Inside an electric actuator, this piece joins the ball nut to the hollow rod and stops both from turning. Datum: its front face.

- Rod: 39.88 mm; its rear end has a 16 mm tail, made up of a 3 mm relief and then 13 mm of male M35 x 1.5 thread.
- Ball nut: nose M40 x 1.5, 14 long; body 44 x 60 mm, with a grease hole 14.5 mm behind the body's front, on top.
- Tube: 60 mm bore with four ways on the diagonals, 10 mm wide, 33.5 mm from axis to top. Laminate pads 40 x 9.9 x 8 mm run in them, on 0.5 mm shims.
- Stop rings, 58 outside and 46 inside, meet both ends.
- A 6 x 5 mm grease nipple goes 51.5 mm behind the datum, on top; a 10 x 4 mm magnet at 10 mm, 28° above the near side's horizontal.

It carries 11.7 kN, 22 N·m and, at the pads, 1.24 kN sideways, at about 97 °C. A spanner must hold it. 400 a year.

The bores follow the load. A 6 mm register of 39.91 mm centres the rod, then come 16 mm of M35 thread, 1 mm of gap and 14 mm for the nut's nose, which seats the nut at 37 mm. Peak thrust puts about 12 MPa of shear on the rod's thread. All of it passes ahead of the pad pockets, so they can be cut deep.

The outside is 58 mm, 1 mm clear of the bore all round. At 83 mm long, the carrier leaves 14 mm of the nut standing out behind, where it passes through the stop ring while the carrier's rim lands on it.

The pockets, centred at 60 mm, are 0.08 mm tight on the pads. Their floors lie 24.95 mm from the axis, so pad and shim end 0.05 mm under the way's top. That leaves 2.9 mm over the nut, and just under 2 mm at the grease groove.

I turn it from C45 and mill the pockets and two flats 55 mm apart.

The part in CadQuery (millimetres):

```python
"""Nut carrier. Z runs to the rear from the front face.

The piece is drawn turned by WAY_TURN, so that its pockets lie on X and Y: the actuator's top is
at 45 degrees from +X towards +Y, and its near side at 135.
"""

from math import atan2, cos, degrees, hypot, radians, sin
import cadquery as cq

EDGE, SEAM = 0.5, 0.3            # lead-in on shafts and bores; broken edge of seams and of narrow shoulders
FINE = 1.5                       # pitch of the threads in the thrust path
SLIP = 0.05
HEAD_L = 30
TUBE_X = HEAD_L
TUBE_W = 80
ROD_D = 40
ROD_PLAY = 0.12
ROD_L = 214
ROD_END_X = -41
ROD_END_HEAD = 8
ROD_THREAD, ROD_TAIL = 35, 16           # rod in the carrier, 12 MPa in shear at peak thrust
REGISTER_L, REGISTER_PLAY = 6, 0.03     # the rod's ground end, left unplated, centres it in the carrier
COLLAR_L = 13
COLLAR_X = ROD_END_X + ROD_END_HEAD
ROD_X = COLLAR_X + COLLAR_L
CARRIER_X = ROD_X + ROD_L - REGISTER_L
WAY_W = 10
WAY_TOP = 33.5
WAY_TURN = 45
SLOT_AT = 20
SLOT_DEPTH = 3
PORT_FIRST = 74.5
PORT_PITCH = 67.5
PORTS = [PORT_FIRST + k * PORT_PITCH for k in range(3)]
CARRIER_D, CARRIER_L, CARRIER_FLATS, CARRIER_FLATS_L = 58, 83, 55, 18
NUT_D = 44
NUT_THREAD = 40
NUT_NOSE = 14
ROD_SEAT = REGISTER_L + ROD_TAIL
NUT_SEAT = ROD_SEAT + 1 + NUT_NOSE
PAD_L = 40
PAD_H = 8
PAD_AT = 60
SHIM_T = 0.5
PAD_PLAY = 0.05                                         # at each flank and on top, so that the pads bear before the rod cocks in its bush
PAD_W, PAD_FLOOR = WAY_W - 2 * PAD_PLAY, WAY_TOP - PAD_PLAY - PAD_H - SHIM_T
NIPPLE_D = 6
GREASE_D = 46
GREASE_W = 4
NIPPLE_AT = TUBE_X + PORTS[-1] - CARRIER_X              # under the last port when retracted
NIPPLE_ANGLE = 90 - WAY_TURN
MAGNET_D, MAGNET_L, MAGNET_AT, MAGNET_SUNK = 10, 4, 10, 0.5
MAGNET_ANGLE = degrees(atan2(SLOT_AT, SLOT_DEPTH - TUBE_W / 2)) - WAY_TURN


def polar(r, angle):
    return r * cos(radians(angle)), r * sin(radians(angle))


def contour(start, *steps, bore=False, ends=(EDGE, EDGE)):
    """Points (r, z) of a stepped shaft or bore. A step is (diameter, z where it ends); outer corners are chamfered."""
    side, points = -1 if bore else 1, []
    for k, (d, end) in enumerate(steps):
        r = d / 2
        first = min(EDGE, max(side * (r - steps[k - 1][0] / 2), 0)) if k else ends[0]
        last = min(EDGE, max(side * (r - steps[k + 1][0] / 2), 0)) if k + 1 < len(steps) else ends[1]
        for point in ((r - side * first, start), (r, start + first), (r, end - last), (r - side * last, end)):
            if not points or hypot(point[0] - points[-1][0], point[1] - points[-1][1]) > 1e-6:
                points.append(point)
        start = end
    return points


def half_section(outside, inside):
    """The section between two contours, to be revolved about Z."""
    return cq.Workplane("XZ").polyline(outside + inside[::-1]).close()


def band(d0, d1, z0, z1):
    """The section of a plain ring or groove."""
    return half_section([(d1 / 2, z0), (d1 / 2, z1)], [(d0 / 2, z0), (d0 / 2, z1)])


def radial(r, angle, z):
    """A workplane on a piece's side, its z pointing outward and its x along the piece."""
    return cq.Workplane(cq.Plane(origin=(*polar(r, angle), z), xDir=(0, 0, 1), normal=(*polar(1, angle), 0)))


CARRIER_OUTSIDE = contour(0, (CARRIER_D, CARRIER_L))
CARRIER_REGISTER = contour(0, (ROD_D - ROD_PLAY + REGISTER_PLAY, REGISTER_L), bore=True, ends=(EDGE, 0))
CARRIER_ROD_BORE = contour(REGISTER_L, (ROD_THREAD, ROD_SEAT), bore=True, ends=(SEAM, 0))
CARRIER_NUT_BORE = contour(ROD_SEAT, (NUT_THREAD, NUT_SEAT), (NUT_D + SLIP, CARRIER_L), bore=True, ends=(0, EDGE))
CARRIER_RELIEF = NUT_THREAD - 1, NUT_THREAD + 0.6, ROD_SEAT, ROD_SEAT + 3 * FINE
PAD_TIGHT = 0.08
PAD_POCKET = PAD_L - PAD_TIGHT, PAD_W - PAD_TIGHT
GREASE_GROOVE = NUT_D - 1, GREASE_D, NIPPLE_AT - GREASE_W / 2, NIPPLE_AT + GREASE_W / 2
MAGNET_HOLE = MAGNET_D + 0.1

carrier = half_section(CARRIER_OUTSIDE, CARRIER_REGISTER + CARRIER_ROD_BORE + CARRIER_NUT_BORE).revolve(360, (0, 0), (0, 1))
for groove in (CARRIER_RELIEF, GREASE_GROOVE):
    carrier = carrier.cut(band(*groove).revolve(360, (0, 0), (0, 1)))
for side in (-1, 1):
    carrier = carrier.cut(
        cq.Workplane("XY")
        .center(side * (CARRIER_FLATS + CARRIER_D) / 2, 0)
        .rect(CARRIER_D, CARRIER_D)
        .extrude(CARRIER_FLATS_L)
    )
for k in range(4):
    carrier = carrier.cut(radial(PAD_FLOOR, 90 * k, PAD_AT).slot2D(*PAD_POCKET).extrude(PAD_H))
carrier = carrier.cut(
    radial(CARRIER_D / 2, NIPPLE_ANGLE, NIPPLE_AT).circle(NIPPLE_D / 2).extrude(-CARRIER_D / 4)
)
carrier = carrier.cut(
    radial(CARRIER_D / 2, MAGNET_ANGLE, MAGNET_AT).circle(MAGNET_HOLE / 2).extrude(-(MAGNET_L + MAGNET_SUNK))
)

result = carrier
```
